A standard servo motor has to bolt to a robot wrist whose holes don't match; this piece joins them, 22 mm face to face. The pair carries 0.955 N m, a motor of up to 1.2 kg and 78 N across the shaft.

Motor side: 50 mm pilot, 3 mm high; four M5 screws on a 70 mm circle at 45° to its sides, entering 9 mm; flange 60.4 mm square. Arm side: a ring 60 mm outside, 3 mm proud; four M5 threads on a 77 mm circle at -95, -25, 65 and 155°; a 6 mm dowel at -51°, 4.5 mm proud. Angles run from the cable side, anticlockwise from behind. The arm's face is 100 mm across.

A 35 mm rotor turns inside, reaching 6 mm in from the arm's face. Gear grease must be topped up from outside and kept out of the motor joint. The piece must push itself off the arm. Keep it light. Yearly need: 5,000.

Thick, round and with two registers that must be coaxial, this piece is turned from 6061-T6 bar and then drilled. A die casting this thick would risk pores across the grease passage.

The outside is 90 mm, which leaves 1.9 mm of rim beyond the 9.2 mm spot faces of the arm bolts. The recess for the arm's ring is 60 mm wide and 3.4 mm deep, so the flat faces meet first. The 38 mm bore clears the rotor by 1.5 mm all round.

Beyond the end of the motor's pilot a 1.2 mm deep step takes a 47 x 1.5 O-ring, squeezed by a fifth. A flat on the rim carries an M6 grease nipple, and a 2 mm hole leads from it to the bore.

Two M6 threads opposite each other push the piece off. They are tapped only in the last 10 mm at the arm's face and opened to 6.6 mm behind, so short set screws drop in from the motor side.

CAD program (FreeCAD, mm):

```python
"""Adapter. The motor's face lies at z = 0 and the arm's face at z = -22; +x is the cable side."""

import math
import FreeCAD as App
import Part
from FreeCAD import Vector

LEAD = 0.3  # lead-in chamfer
PITCHES = {2: 0.4, 2.5: 0.45, 3: 0.5, 4: 0.7, 5: 0.8, 6: 1}
CLEAR = {2: 2.4, 2.5: 2.9, 3: 3.4, 4: 4.5, 5: 5.5, 6: 6.6}
PILOT_D, PILOT_H, FLANGE_PCD = 50, 3, 70  # the standard 60 mm servo flange
ADAPTER_D, ADAPTER_T, RECESS_D, RECESS_STEP_D, RECESS_DEPTHS, ADAPTER_BORE = 90, 22, 60, 57, (3.4, 4), 38
BOLT_PCD, BOLT_ANGLES, JACK_ANGLES, DOWEL_ANGLE = 77, (-25, -95, 155, 65), (-12, 168), -51
DOWEL, SPOT_FACE = (6, 5), (9.2, 1)  # depths
JACK_THREAD = 10  # at the arm's face only: M6 x 12 set screws drop in from the motor side, one of them under the motor's cable outlet, and are turned with an angled key
ORING_GAP = 1.2
GREASE_ROOM = (45, -14)
NIPPLE_ANGLE = -129
NIPPLE_Z = -16.5
NIPPLE_FLAT = (9.5, 0.8)
GREASE_D = 2


def polar(radius, angle):
    return (radius * math.cos(math.radians(angle)), radius * math.sin(math.radians(angle)))


def corners(x, y):
    return [(x, y), (-x, y), (-x, -y), (x, -y)]


def lean(height, angle):
    return height * math.tan(math.radians(angle))


EARS = corners(*polar(FLANGE_PCD / 2, 45))


def half_section(points):
    """A section for revolving: points are (diameter, z)."""
    section = [Vector(d / 2, 0, z) for d, z in points]
    return Part.Face(Part.makePolygon(section + section[:1]))


def core_size(d):
    return d - PITCHES[d]


def drilled(d, depth):
    """A blind hole from z = 0 downward, with the drill's point."""
    section = half_section([(0, 0), (d, 0), (d, -depth), (0, -depth - lean(d / 2, 20))])
    return section.revolve(Vector(0, 0, 0), Vector(0, 0, 1), 360)


def tapped(d, thread, spare=3):
    """A blind tapped hole from z = 0 downward, drilled so many pitches deeper."""
    hole = drilled(core_size(d), thread + spare * PITCHES[d])
    return hole.fuse(Part.makeCylinder(d / 2, thread, Vector(0, 0, -thread))).removeSplitter()


ADAPTER_OUT = [(ADAPTER_D - 1, -ADAPTER_T), (ADAPTER_D, 0.5 - ADAPTER_T), (ADAPTER_D, -0.5), (ADAPTER_D - 1, 0)]
ADAPTER_FRONT = [(RECESS_D + 2 * LEAD, -ADAPTER_T), (RECESS_D, LEAD - ADAPTER_T), (RECESS_D, RECESS_DEPTHS[0] - ADAPTER_T),
                 *[(RECESS_STEP_D, depth - ADAPTER_T) for depth in RECESS_DEPTHS], (ADAPTER_BORE + 2 * LEAD, RECESS_DEPTHS[1] - ADAPTER_T), (ADAPTER_BORE, RECESS_DEPTHS[1] + LEAD - ADAPTER_T)]
ADAPTER_REAR = [(ADAPTER_BORE, GREASE_ROOM[1]), GREASE_ROOM, (GREASE_ROOM[0], -PILOT_H - ORING_GAP), (PILOT_D, -PILOT_H - ORING_GAP), (PILOT_D, -0.5), (PILOT_D + 1, 0)]
BOLTS, JACKS = ([polar(BOLT_PCD / 2, a) for a in angles] for angles in (BOLT_ANGLES, JACK_ANGLES))
DOWEL_AT = polar(BOLT_PCD / 2, DOWEL_ANGLE)
EAR_THREAD, NIPPLE_THREAD = 10.5, 6.5
NIPPLE_SEAT = (App.Placement(Vector(0, 0, 0), App.Rotation(Vector(0, 0, 1), NIPPLE_ANGLE))
               * App.Placement(Vector(ADAPTER_D / 2 - NIPPLE_FLAT[1], 0, NIPPLE_Z), App.Rotation(Vector(0, 1, 0), 90)))

section = half_section(ADAPTER_OUT + (ADAPTER_FRONT + ADAPTER_REAR)[::-1])
adapter = section.revolve(Vector(0, 0, 0), Vector(0, 0, 1), 360)

cuts = []
for x, y in BOLTS:
    cuts.append(Part.makeCylinder(CLEAR[5] / 2, ADAPTER_T + 2, Vector(x, y, -ADAPTER_T - 1)))
    cuts.append(Part.makeCylinder(SPOT_FACE[0] / 2, SPOT_FACE[1] + 1, Vector(x, y, -SPOT_FACE[1])))
for x, y in JACKS:
    cuts.append(Part.makeCylinder(6 / 2, ADAPTER_T + 2, Vector(x, y, -ADAPTER_T - 1)))
    cuts.append(Part.makeCylinder(CLEAR[6] / 2, ADAPTER_T - JACK_THREAD + 1, Vector(x, y, JACK_THREAD - ADAPTER_T)))
for x, y in EARS:
    cuts.append(tapped(5, EAR_THREAD).translated(Vector(x, y, 0)))

dowel_seat = App.Placement(Vector(*DOWEL_AT, -ADAPTER_T), App.Rotation(Vector(1, 0, 0), 180))
cuts.append(drilled(DOWEL[0] - 0.2, DOWEL[1] + 0.6).transformed(dowel_seat.toMatrix()))
cuts.append(Part.makeCylinder(DOWEL[0] / 2, DOWEL[1], Vector(*DOWEL_AT, -ADAPTER_T)))

for x, y in BOLTS:
    cuts.append(Part.makeCone(CLEAR[5] / 2 + LEAD, CLEAR[5] / 2, LEAD, Vector(x, y, -ADAPTER_T)))
for x, y in (*JACKS, DOWEL_AT):
    cuts.append(Part.makeCone(DOWEL[0] / 2 + LEAD, DOWEL[0] / 2, LEAD, Vector(x, y, -ADAPTER_T)))

# grease runs from the nipple into the bore
grease_length = (ADAPTER_D - ADAPTER_BORE) / 2 + 1
for tool in (Part.makeCylinder(NIPPLE_FLAT[0] / 2, 2),
             tapped(6, NIPPLE_THREAD),
             Part.makeCylinder(GREASE_D / 2, grease_length, Vector(0, 0, -grease_length))):
    cuts.append(tool.transformed(NIPPLE_SEAT.toMatrix()))

for tool in cuts:
    adapter = adapter.cut(tool)

result = adapter.removeSplitter()
Part.show(result)
```
